- Two of these, one at each end, hold the twelve cells of a drone's battery. Both must be the same piece, with one turned over.
- Cells: 18.4 × 65 mm, 44 g, four by three. The bought nickel connectors set a pitch of 20 mm; strips are 6 mm wide and 0.3 mm thick, welded to the cells' ends.
- Datum: the battery's axis. The pack's middle lies 9 mm below it.
- Standoffs: M3, three, 47.2 mm from the axis at 50°, 130° and 270°. Those between the holders are 60 mm long.
- Housing: a round seat 105.8 mm across should carry sideways loads.
- Five thin leads run between the cells and out at the front end. Three of them come in through the rear holder.
- Shock: 150 g in the UN 38.3 test, about 780 N from all the cells, shared by both holders, since the cells are bedded in silicone in each.
- Lithium cells: the plastic must not feed a fire.
- 6,000 a year.

The 150 g shock decides the shape. Six ears share 780 N, or 390 N a holder, but not evenly. The pack's middle lies 38.2 mm from the lower ear and 45.2 mm from the line through the upper two. So the lower ear takes 390 × 45.2 / 83.4 = 211 N, and each upper one about 89 N.

PC-ABS V0 is tough and self-extinguishing, and moulding suits a crate of thin walls. It is 18 mm deep. At their foot the walls are 1.5 mm thick between the cells and 1.8 mm outside, and they act as deep beams. The pockets are square with small corners, which leaves room beside the round cells for the leads.

Each ear is a box with a 3.7 mm floor that spreads into the crate's side. Its tip reaches 52.7 mm from the axis, 0.2 mm short of the housing's seat, so sideways loads go there. The crate's lower corners are rounded to 11 mm to clear the same bore. They reach 52.8 mm, only 0.1 mm short of it, so they touch before the ears when the pack is knocked sideways or down.

Channels through the 1.2 mm floor let the strips lie on the cells. What remains of the floor stops the cells. Walls meet floors with a 0.6 mm radius. The ears' strength is to be proved in the shock test.

The part in build123d (millimetres):

```python
"""Cell holder."""

import math
from build123d import *

POST_R = 47.2
POST_ANGLES = (50, 130, 270)
CELL_D = 18.4
CELL_PITCH = 20
PACK_Y = -9
HOLDER_T, HOLDER_STOP, HOLDER_EAR, EAR_R = 18, 1.2, 3.7, 5.5  # a deep crate with boxed ears, for the 150 g shock of UN 38.3
HOLDER_WALL, HOLDER_DRAFT, POCKET_R = 1.8, 0.5, 2
HOLDER_ROOT_R, HOLDER_EDGE_R = 0.6, 1  # where walls meet a floor, inside and outside; the cells' rims clear the first
EAR_ROOTS = [(8, 6.8), (8, 6.8), (19, 14.2)]  # how far each ear, and its hollow, spreads to the crate's ribs
LEAD_HOLE_D, LEAD_OFFSET = 2, 2.5  # thin leads run beside the cells, in the pockets' corners
LINK_W = 6


def peg(d, z0, z1, x=0, y=0, draft=0):
    """A round pin, d across at z0, that narrows by the draft toward z1."""
    place = Plane((x, y, z0), z_dir=(0, 0, z1 - z0))
    if draft:
        return Solid.make_cone(d / 2, d / 2 - abs(z1 - z0) * math.tan(math.radians(draft)), abs(z1 - z0), place)
    return Solid.make_cylinder(d / 2, abs(z1 - z0), place)


def outline(points):
    """A closed wire through (u, v); a third number is the radius of the arc that ends there, positive if it turns left."""
    edges = []
    for a, b in zip(points, [*points[1:], points[0]]):
        p, q = Vector(*a[:2]), Vector(*b[:2])
        if len(b) == 3:
            sag = abs(b[2]) - math.sqrt(max(b[2] ** 2 - (q - p).length ** 2 / 4, 0))
            edges.append(Edge.make_three_point_arc(p, (p + q) / 2 + (q - p).normalized().cross(Vector(0, 0, 1)) * math.copysign(sag, b[2]), q))
        else:
            edges.append(Edge.make_line(p, q))
    return Wire(edges)


def backward(points):
    """The same profile, run the other way."""
    return [(*p[:2], -q[2]) if len(q) == 3 else p[:2] for p, q in zip(points[::-1], [(), *points[::-1]])]


def prism(points, z0, z1, draft=0, on=Plane.XY, corner=0):
    """An outline drawn from z0 to z1 above a plane; it narrows by the draft toward z1."""
    face, way = Face(outline(points)), Vector(0, 0, abs(z1 - z0))
    if face.normal_at().Z < 0:
        face = Face(outline(backward([*points, points[0]])[1:]))
    solid = Solid.extrude(face, way)
    if draft:
        solid = solid.draft([f for f in solid.faces() if abs(f.normal_at().Z) < 0.5], Plane.XY, draft)
    if corner:
        solid = solid.fillet(corner, [e for e in solid.edges() if abs(e.tangent_at().Z) > 0.9])
    return (solid if z1 > z0 else solid.mirror(Plane.XY)).moved(on.offset(z0).location)


def band(circles):
    """The outline of a band round circles (x, y, radius), listed counterclockwise."""
    points = []
    for (x0, y0, r0), (x1, y1, r1) in zip(circles, [*circles[1:], circles[0]]):
        angle = math.atan2(y1 - y0, x1 - x0) - math.acos((r0 - r1) / math.hypot(x1 - x0, y1 - y0))
        u, v = math.cos(angle), math.sin(angle)
        points += [(x0 + r0 * u, y0 + r0 * v, r0), (x1 + r1 * u, y1 + r1 * v)]
    return points


def polar(r, angle, z=0):
    return (r * math.cos(math.radians(angle)), r * math.sin(math.radians(angle)), z)


POST_SPOTS = [polar(POST_R, angle)[:2] for angle in POST_ANGLES]
CELL_SPOTS = [((i - 1.5) * CELL_PITCH, PACK_Y + (j - 1) * CELL_PITCH) for j in range(3) for i in range(4)]
POCKET = CELL_D / 2 + 0.05
CRATE = (1.5 * CELL_PITCH + POCKET + HOLDER_WALL, CELL_PITCH + POCKET + HOLDER_WALL)  # half its width and height
NODES = [((i - 1) * CELL_PITCH, PACK_Y + (j - 0.5) * CELL_PITCH) for j in range(2) for i in range(3)]


def lead_way(node, sx, sy):
    return NODES[node][0] + sx * LEAD_OFFSET, NODES[node][1] + sy * LEAD_OFFSET


THERMISTOR_WAYS = [lead_way(3, 1, -1), lead_way(2, -1, 1)]
TAP_WAYS = [lead_way(3, -1, 1), lead_way(0, -1, -1), lead_way(5, 1, 1), lead_way(2, 1, -1)]  # alike on both sides, since the rear holder is turned over


def rounded_box(x, y, wide, high, radii):
    """An outline about (x, y) from its half sizes, with a radius for each corner from the lower left round."""
    return band([(x + sx * (wide - r), y + sy * (high - r), r) for (sx, sy), r in zip(((-1, -1), (1, -1), (1, 1), (-1, 1)), radii)])


def holder_ear(x, y, spread, tip_r, root_r, off):
    """The outline of an ear or of its hollow, from two roots that lie so far off the crate's side."""
    s = math.copysign(1, y)
    return band([*[(x + way * s * spread, PACK_Y + s * (CRATE[1] + off), root_r) for way in (-1, 1)], (x, y, tip_r)])


def holder_hollow(points, floor):
    """A hollow from a floor to the holder's rim, rounded at the foot of its walls."""
    hollow = prism(points, floor, HOLDER_T, -HOLDER_DRAFT)
    return hollow.fillet(HOLDER_ROOT_R, hollow.faces().sort_by(Axis.Z)[0].edges())


crate = rounded_box(0, PACK_Y, *CRATE, [POCKET + HOLDER_WALL] * 2 + [POCKET_R] * 2)
channel, ears = LINK_W / 2 + 0.4, list(zip(POST_SPOTS, EAR_ROOTS))
with BuildPart() as holder:
    with BuildSketch(Plane.XY.offset(HOLDER_STOP)) as plan:
        add([Face(outline(points)) for points in (crate, *[holder_ear(*spot, spread, EAR_R, 2.5, -2.6) for spot, (spread, _) in ears])])
    extrude(amount=HOLDER_T - HOLDER_STOP, taper=HOLDER_DRAFT)
    extrude(plan.sketch, amount=-HOLDER_STOP)  # the floor, on which the cells stand
    fillet(holder.faces().sort_by(Axis.Z)[0].edges(), HOLDER_EDGE_R)
    add([holder_hollow(holder_ear(*spot, spread, EAR_R - HOLDER_WALL, 0.8, 0.8), HOLDER_EAR) for spot, (_, spread) in ears], mode=Mode.SUBTRACT)
    with BuildSketch() as channels:  # for the links
        with Locations((0, PACK_Y)):
            RectangleRounded(3 * CELL_PITCH + 2 * channel, 2 * CELL_PITCH + 2 * channel, 1.2)
        with Locations(*NODES):
            RectangleRounded(CELL_PITCH - 2 * channel, CELL_PITCH - 2 * channel, 2, mode=Mode.SUBTRACT)
    extrude(amount=HOLDER_STOP, mode=Mode.SUBTRACT)
    over_links = extrude(channels.sketch, amount=HOLDER_EAR, mode=Mode.PRIVATE)  # there the walls have no floor, and stay square
    for k, spot in enumerate(CELL_SPOTS):
        pocket = rounded_box(*spot, POCKET, POCKET, [POCKET if k == corner else POCKET_R for corner in (0, 3)] + [POCKET_R] * 2)
        add([holder_hollow(pocket, HOLDER_STOP), prism(pocket, HOLDER_STOP, HOLDER_T, -HOLDER_DRAFT) & over_links], mode=Mode.SUBTRACT)
    add([*[peg(3.3, 0, HOLDER_EAR, *spot) for spot in POST_SPOTS], *[peg(LEAD_HOLE_D, 0, HOLDER_STOP, *spot) for spot in THERMISTOR_WAYS + TAP_WAYS]], mode=Mode.SUBTRACT)

result = holder.part
```
